The charging port in a gas spring's rod needs a removable plug. It keeps dirt out and holds the gas if the valve beneath it leaks. Heights count from the flat seat in the port.

- Above the seat: a recess 8.5 mm across and 3.8 mm deep. A press plate lands on the rim, so nothing may stand proud.
- Below: a smooth gland of 6.6 mm down to -2.7 mm, whose top 1 mm tapers open to 7.3 mm. M6 x 1 thread follows.
- The valve's pin starts at -9.1 mm and must not be touched.
- Seal: a 5 x 1 mm O-ring, working in the straight part of the gland.
- Gas behind a leaking valve: up to 350 bar.
- Toolrooms use a 3 mm hexagon key.
- Volume: 10,000 a year.

At 350 bar the gas pushes on the 6.6 mm gland with 35 x 34.2 = 1.2 kN. The M6 thread carries this easily, so sealing and room decide the shape.

The O-ring sits on a 5.1 mm neck. The gland leaves it (6.6 - 5.1)/2 = 0.75 mm, a 25% squeeze. Above the neck, a 6.5 mm pilot 1.2 mm long spans the tapered part of the gland and keeps the ring in the straight part.

The pilot leaves a gap of (6.6 - 6.5)/2 = 0.05 mm all round, or 0.1 mm if it sits to one side. A ring this thin may have only about 0.02 mm at 350 bar, even in 90 Shore rubber, or it is squeezed out through the gap. So a scarf-cut PTFE back-up ring 1 mm thick goes between pilot and O-ring and closes the gap. The neck runs down to -3.7 mm to make room, which leaves the O-ring 3.7 - 1.2 - 1 = 1.5 mm. With the 0.6 mm tip chamfer off, 4.2 mm of thread remains, still ample for 1.2 kN.

The port must suit: I ask the rod's designer to run the 6.6 mm gland down to -3.7 mm as well, and to start the thread there. In a gland that ends at -2.7 mm, the O-ring would meet the thread and couldn't be trusted to hold the gas, so the screw isn't made until the rod has the deeper gland.

The head is 8.2 mm across and 2.5 mm high, 1.3 mm below the rim, and bears steel on steel. Its socket is 3.05 mm across flats and 2 mm deep. The shank ends at -8.5 mm, 0.6 mm short of the valve's pin.

No standard screw has this pilot and neck. I have it cold headed from 23MnB4, with thread and neck rolled, then hardened to class 8.8 and plated.

CAD program (CadQuery, mm):

```python
"""Cover screw. The head bears on z = 0."""

import math

import cadquery as cq

EDGE = 0.2  # broken edges
PORT_D = 6
GLAND_H = 3.7  # room for the O-ring and a 1 mm back-up ring above it; the rod's gland must be made as deep
HEAD_D, SOCKET_AF, SOCKET_SINK_D = 8.2, 3.05, 3.7  # ISO 4762 socket for a 3 mm ISO 2936 key
HEAD_H, SOCKET_DEPTH = 2.5, 2
SCREW_L, TIP_CHAMFER = 8.5, 0.6
PILOT_D, PILOT_H, NECK_D = 6.5, 1.2, 5.1  # the pilot keeps both rings on the neck, below the gland's lead-in

screw = (
    cq.Workplane("XZ")
    .polyline([
        (0, -SCREW_L), (PORT_D / 2, -SCREW_L), (PORT_D / 2, -GLAND_H), (NECK_D / 2, -GLAND_H), (NECK_D / 2, -PILOT_H),
        (PILOT_D / 2, -PILOT_H), (PILOT_D / 2, 0), (HEAD_D / 2, 0), (HEAD_D / 2, HEAD_H), (0, HEAD_H),
    ])
    .close()
    .revolve(360, (0, 0), (0, 1))
)

# pilot to head
screw = (
    screw.edges("%CIRCLE")
    .filter(lambda e: abs(e.Center().z) < 0.01 and abs(e.radius() - PILOT_D / 2) < 0.01)
    .fillet(EDGE)
)
screw = screw.faces(">Z").edges("%CIRCLE").fillet(EDGE)
screw = screw.faces("<Z").edges("%CIRCLE").chamfer(TIP_CHAMFER)

# socket
socket = (
    cq.Workplane("XY", origin=(0, 0, HEAD_H))
    .polygon(6, SOCKET_AF / math.cos(math.pi / 6))
    .extrude(-SOCKET_DEPTH)
)
sink = cq.Workplane(
    obj=cq.Solid.makeCone(0, SOCKET_SINK_D / 2, SOCKET_SINK_D / 2, pnt=cq.Vector(0, 0, HEAD_H - SOCKET_SINK_D / 2))
)

result = screw.cut(socket).cut(sink)
```
